Two lithium cells, Ø14.5 and 50 mm long in thin plastic sleeves, keep a robot's position count alive on the inside of a small steel panel; 400 robots a year each need one piece to hold them down. From the panel's inner face, the cells lie side by side, 16 mm apart, on a 3 mm foam pad that should be squeezed to 2 mm, so their axes are then at 9.25 mm. Four standoffs for M3 screws, on a 48 x 50 mm pattern, end at 15 mm; above the piece, 5 mm spacers carry a circuit board of 58 x 60 mm on the same screws. The sleeves must not be cut, and nothing may short the cells if one wears through.

A flat plate on the standoffs can do the whole job, if the cells' crowns stand in slots. It is laser cut from 2 mm acetal: an insulator, soft enough to spare the sleeves, with no tool to pay for.

The slot width sets the squeeze. The plate's lower face is 15 − 9.25 = 5.75 mm above the cells' axes, where a Ø14.5 cell is 2 × √(7.25² − 5.75²) = 8.8 mm wide. Slots of that width meet the cells 1 mm before the plate lands on its standoffs, and that last millimetre presses the foam from 3 to 2 mm.

Each slot is 50.4 mm long, so its ends also keep the cell from sliding. The crowns rise 1.5 mm into the 2 mm plate and stay below its top, clear of the board. A bar of about 7 mm remains between the slots. The outline follows the board's, and its four holes share the board's screws.

The model, in FreeCAD:

```python
"""Cell retainer. Its lower face lies on z = 0, which is 15 mm from the panel's inner face.

STANDOFF and CELL_Z are heights from the panel's outer face, so they include its 3 mm sheet.
"""

import math
import FreeCAD as App
import Part
from FreeCAD import Vector

CLEAR = {3: 3.4, 4: 4.5, 5: 5.5, 6: 6.6, 8: 9, 10: 11, 12: 13.5}
PANEL_SHEET = 3
CELL_D, CELL_LENGTH, CELL_STEP, CELL_PAD = 14.5, 50, 16, (34, 40, 3, 2)  # pad: width, length, thick, squeezed
BOARD_SIZE = (58, 60)
BOARD_HOLES = (48, 50)
STANDOFF = 18
RETAINER = 2


def corners(a, b, centre=(0, 0)):
    return [(centre[0] + i * a, centre[1] + j * b) for i, j in ((1, 1), (-1, 1), (-1, -1), (1, -1))]


def rounded_box(width, height, r, thick, centre=(0, 0)):
    box = Part.makeBox(width, height, thick, Vector(centre[0] - width / 2, centre[1] - height / 2, 0))
    return box.makeFillet(r, [e for e in box.Edges if e.BoundBox.ZLength > thick / 2])


BOARD_POINTS = corners(*(v / 2 for v in BOARD_HOLES))
CELL_POINTS, CELL_Z = [(way * CELL_STEP / 2, 0) for way in (1, -1)], PANEL_SHEET + CELL_PAD[3] + CELL_D / 2
CELL_SLOT = 2 * math.sqrt((CELL_D / 2) ** 2 - (STANDOFF - CELL_Z) ** 2)

piece = rounded_box(*BOARD_SIZE, 3, RETAINER)
holes = [Part.makeCylinder(CLEAR[3] / 2, RETAINER, Vector(x, y, 0)) for x, y in BOARD_POINTS]
windows = [rounded_box(CELL_SLOT, CELL_LENGTH + 0.4, 0.5, RETAINER, at) for at in CELL_POINTS]

result = piece.cut(holes + windows)
Part.show(result)
```
